Two opposite lower corners of a pallet carrier hold a safety scanner, and each needs a cover: 80 a year. Datum: the floor under the vehicle's middle, x to the left, y to the rear.

The floor plate lies at heights 34 to 40 and reaches x 401 and y 663 at this corner. Short of x 186 it reaches only y 646. Two posts with M5 threads end at height 90, at x 240, y 645 and x 388, y 440. The neighbouring skirts are flush at x 387, ending at y 379, and at y 652, ending at x 179.

The scanner stands at x 345, y 538. Above height 91 its hood is 84 mm across. Its cable runs in behind the end skirt at y 581, height 74. It looks out between 100 and 146, so stay below 100. The cover must come off outward, across the corner, with the scanner left in place. Expect knocks from trolleys and wet cleaning. Stay within x 415 and y 680.

Eighty a year of a shape with slanted faces doesn't pay for a mould. It is printed in PETG, which is tough and doesn't mind water, then sanded and painted. The walls are 3 mm. The cover is open below and behind, so it prints standing on its top face.

It spans heights 30 to 98. The outer faces reach x 406 and y 668, which leaves 2 mm between wall and floor plate. The upright edges are rounded to 10 mm.

Two bosses, 18 mm across, rest on the steel posts, so the screws clamp plastic against steel and don't bend the skin. Their heads are sunk 4 mm.

A 90 mm hole leaves 3 mm round the scanner's hood. Behind the hood the hole runs on at full width toward the vehicle. So the cover slides off outward, and the scanner keeps its setting. It must first be lifted 12 mm: its end wall reaches down to 30 in the floor plate's step at x 186, and has to pass over the plate's top at 40.

The part in build123d (millimetres):

```python
"""Left bumper. x runs to the right and y forward, so the brief's x and y are both negative here. It is drawn at positive x and mirrored at the end."""

from build123d import *

CLEAR = {3: 3.4, 4: 4.5, 5: 5.5, 6: 6.6, 8: 9, 10: 11}  # clearance holes, ISO 273
ON_BASE = (Align.CENTER, Align.CENTER, Align.MIN)
SKIRT_Z = 32
SKIRT_X = 387
PANEL_T, SEAM = 2, 1
END_X = 179
END_Y = 652
SIDE_Y = 379
SLOT_Y = 534
WALL = 3
CORNER_IN, CORNER_X, CORNER_Y = END_X + SEAM, 406, 672
KINK_X, CORNER_SIDE_Y, CORNER_TAPER_Y = 230, 575, 420
CORNER_R = 10
CORNER_EDGE_R = 6
BUMPER_Z, BUMPER_TOP, BUMPER_BACK = 30, 98, 4  # lower edge, upper edge, and how far the nose lies behind CORNER_Y
BUMPER_INNER = [(325, -SIDE_Y - SEAM), (325, -474), (265, -SLOT_Y), (CORNER_IN, -SLOT_Y)]
BUMPER_HOLES = [(240, -645), (388, -440), (343, -589)]  # the scanner stands in place of the last
BUMPER_POST_H, BUMPER_BOSS_D = 50, 18
FLOOR_Z, FLOOR_T, FLOOR_GAP = SKIRT_Z + PANEL_T, 6, 5
FLOOR_TOP = FLOOR_Z + FLOOR_T
SCANNER_AT = (-345, -538)
SCANNER_HOLE = 90
SCANNER_TURN = -45


def corner_outline(back, side_x):
    """The outer faces of a corner in plan, from the end skirt round to the side skirt."""
    return [(CORNER_IN, back - CORNER_Y), (KINK_X, back - CORNER_Y), (CORNER_X, back - CORNER_SIDE_Y), (CORNER_X, -CORNER_TAPER_Y), (side_x + SEAM, -SIDE_Y - SEAM)]


def bumper(holes):
    """With its short screws out it lifts 12 mm, over the floor plate, and slides off across the corner."""
    outline = corner_outline(BUMPER_BACK, SKIRT_X)
    with BuildPart() as cover:
        with BuildSketch(Plane.XY.offset(BUMPER_Z)) as plan:
            Polygon(*outline, *BUMPER_INNER, align=None)
            fillet(plan.vertices().filter_by(lambda v: (round(v.X), round(v.Y)) in outline[:4]), CORNER_R)
        extrude(amount=BUMPER_TOP - BUMPER_Z)
        fillet(cover.edges().group_by(Axis.Z)[-1].filter_by(lambda e: e.center().Y < -SLOT_Y - 1 or e.center().X > SKIRT_X), CORNER_EDGE_R - 1)
        back = cover.faces().filter_by(GeomType.PLANE).filter_by(lambda f: f.normal_at().Z < -0.9 or (f.center().Y > -SLOT_Y - 1 and f.center().X < SKIRT_X and f.normal_at().Z < 0.1))
        offset(amount=-WALL, openings=back)
        with Locations((CORNER_IN, FLOOR_GAP - END_Y, BUMPER_Z)):  # open toward the skirt end for the floor plate and cables
            Box(2 * WALL + 4, END_Y - SLOT_Y + 10, BUMPER_TOP - BUMPER_Z - CORNER_R, align=(Align.CENTER, Align.MIN, Align.MIN), mode=Mode.SUBTRACT)
        with Locations(*[(x, y, FLOOR_TOP + BUMPER_POST_H) for x, y in holes]):  # bosses that lie on steel posts
            Cylinder(BUMPER_BOSS_D / 2, BUMPER_TOP - FLOOR_TOP - BUMPER_POST_H - 1, align=ON_BASE)
        with Locations(*[(x, y, BUMPER_TOP) for x, y in holes]):
            CounterBoreHole(CLEAR[5] / 2, 4.75, 4, BUMPER_TOP - FLOOR_TOP)
    return cover.part


with BuildPart() as cover:
    add(bumper(BUMPER_HOLES[:2]))
    mirror(about=Plane.YZ, mode=Mode.REPLACE)
    with Locations(Pos(*SCANNER_AT, BUMPER_TOP) * Rot(0, 0, SCANNER_TURN)):
        Hole(SCANNER_HOLE / 2, WALL + 1)
        Box(SCANNER_HOLE, SCANNER_HOLE, WALL + 1, align=(Align.CENTER, Align.MIN, Align.MAX), mode=Mode.SUBTRACT)  # open behind the scanner

result = cover.part
```
